- Guides a drone's hoist line where it leaves the airframe, and keeps it off a fuel cell 24 mm to one side.
- Datum: the line's axis, at the top face of a 2.5 mm plate.
- The plate's edge lies 14 mm ahead of the line, and the plate runs 30 mm forward from there. It has two 3.4 mm holes, 28 mm ahead of the line and 10 mm to each side.
- The line is braided, 1.5 mm thick. It comes from a drum about 110 mm above and wanders 15 mm fore and aft.
- Below, it may lean up to 22° forward under 95 N. The fuel cell's side runs fore and aft, from 40 to 230 mm below the datum.
- A hook with a 16 mm round top is drawn up to 8.5 mm below the datum face. It must not enter the guide.
- Outdoors, with dust. 10 a year.

The line must never bend over an edge. The bore therefore narrows to a 6.1 mm throat with an 8 mm radius, about five times the line's thickness. Above, it opens at 21° a side, against the 8° at which the line wanders. Below, it opens at 38°, against the 22° lean.

The guide is a 20 mm tube that hangs beside the plate's edge with 4 mm to spare. A 6 mm thick tongue carries it forward to two M3 bolts. The line pushes hardest when it leans forward below and comes from the drum's front end above: 95 N x (sin 22° + sin 8°) = 49 N, which is little for this section.

The forward lean runs along the fuel cell's side, so the line stays clear of it. Toward the cell there is far less room: the line rubs on the cell's lower edge from a lean of about 5°, as (24 - 3) / 233 = tan 5°. The load must not be hoisted from further to that side, or swing further.

The lower mouth is 14 mm wide, so the 16 mm hook can't enter, and it ends 4 mm above the hook's top. Sintered PA12 suits ten pieces with a double-flared bore, which would otherwise need a form tool.

CAD program (build123d, mm):

```python
"""Fairlead. On the plate, about the line; z = 0 is the plate's top face, and ahead is -y. It keeps the line clear of the fuel cell when the load swings ahead."""

from build123d import *

CLEAR = {2: 2.4, 3: 3.4, 4: 4.5, 5: 5.5}
PAYLOAD_T = 2.5
LINE_AT = (-100, -50)
FAIRLEAD_Y = -78
FAIRLEAD_BOLT = 10
FAIRLEAD_H = 10
CUT, HERE = Mode.SUBTRACT, Location()
BASE = (Align.CENTER, Align.CENTER, Align.MIN)
SIDES = (1, -1)


def outline(points):
    """A flat face through corners (x, y) or (x, y, corner radius)."""
    face = Face(Wire.make_polygon([(p[0], p[1], 0) for p in points]))
    for x, y, radius in (p for p in points if len(p) == 3):
        face = face.fillet_2d(radius, [face.vertices().sort_by_distance((x, y, 0))[0]])
    return face


def mirrored(half):
    """The corners of an outline that is symmetric about x = 0, from those of its right half."""
    return [*half, *[(-p[0], *p[1:]) for p in reversed(half) if p[0]]]


def prism(points, z0, z1, place=HERE, mode=Mode.ADD):
    plane = Plane(place)
    extrude(place * Pos(0, 0, z0) * outline(points), z1 - z0, dir=plane.z_dir, mode=mode)


def turned(points, place=HERE, mode=Mode.ADD):
    """Revolves corners (radius, z) about the place's z axis."""
    revolve(place * Rot(90, 0, 0) * outline(points), Axis(place.position, Plane(place).z_dir), mode=mode)


def holes(d, spots, z0, z1, place=HERE):
    with Locations(*[place * Pos(x, y, z0) for x, y in spots]):
        Cylinder(d / 2, z1 - z0, align=BASE, mode=CUT)


back = FAIRLEAD_Y - LINE_AT[1]
with BuildPart() as fairlead:
    prism(mirrored([(FAIRLEAD_BOLT + 6, back - 6, 4), (FAIRLEAD_BOLT + 6, back + 6, 4), (10, 0)]), 0, 6)
    turned([(0, -PAYLOAD_T - 2), (10, -PAYLOAD_T - 2, 1), (10, FAIRLEAD_H, 1), (0, FAIRLEAD_H)])
    turned([(0, -PAYLOAD_T - 2), (7, -PAYLOAD_T - 2), (2, 2, 8), (5, FAIRLEAD_H), (0, FAIRLEAD_H)], mode=CUT)
    holes(CLEAR[3], [(s * FAIRLEAD_BOLT, back) for s in SIDES], 0, 6)

result = fairlead.part
```
